A trailing arm of a robot vehicle consists of two parallel steel plates with a pivot tube at one end and a bolted axle lug at the other. Tyre forces bend the plates sideways. A piece between them has to stop that.
- Plates: 3 mm thick, 36 mm high here, 25 mm apart inside.
- Datum: the pivot axis. The pivot tube is 21.8 mm in diameter.
- The axle lug's nearest bolt lies 103 mm from the datum on the plates' centre line, and the lug has an 11 mm radius round it. The lug must slide in from below.
- Side force on one arm: up to 500 N.
- Open to spray and stones.
- 400 pieces a year.

Without a web, each plate bends alone over the 81 mm between pivot tube and lug: 250 N × 40.5 mm / 54 mm³ = 188 MPa. That leaves little margin in S235 for a kerb strike. Tied together, the plates act as the two sides of a box with about 2700 mm³, and even 500 N × 81 mm gives only 15 MPa.

A 25 × 25 × 1.5 mm square tube fills the gap exactly, so it also sets the plates' distance for welding. It stays inside their 36 mm height, which leaves a ledge above and below for the weld.

The piece is 74 mm long, from 12 to 86 mm behind the pivot axis. It stops 1 mm short of the pivot tube and about 6 mm short of the lug. Two square saw cuts are all the work.

The model, in FreeCAD:

```python
"""Arm web."""

import FreeCAD as App
import Part
from FreeCAD import Vector

TUBE = 25
TUBE_WALL = 1.5
TUBE_R = 2
WEB_SPAN = (12, 86)


def make_tube(w, h, wall, length):
    """Square-bored tube along +x from the origin, centred on the x axis."""
    outer = Part.makeBox(length, w, h, Vector(0, -w / 2, -h / 2))
    corners = [e for e in outer.Edges if e.BoundBox.YLength < 0.01 and e.BoundBox.ZLength < 0.01]
    outer = outer.makeFillet(TUBE_R, corners)
    bore = Part.makeBox(length + 2, w - 2 * wall, h - 2 * wall, Vector(-1, -w / 2 + wall, -h / 2 + wall))
    return outer.cut(bore)


def make_arm_web():
    """Welded between the two plates of a rear arm, it makes them one box against side loads."""
    web = make_tube(TUBE, TUBE, TUBE_WALL, WEB_SPAN[1] - WEB_SPAN[0])
    return web.translated(Vector(WEB_SPAN[0], 0, 0))


result = make_arm_web()
Part.show(result)
```
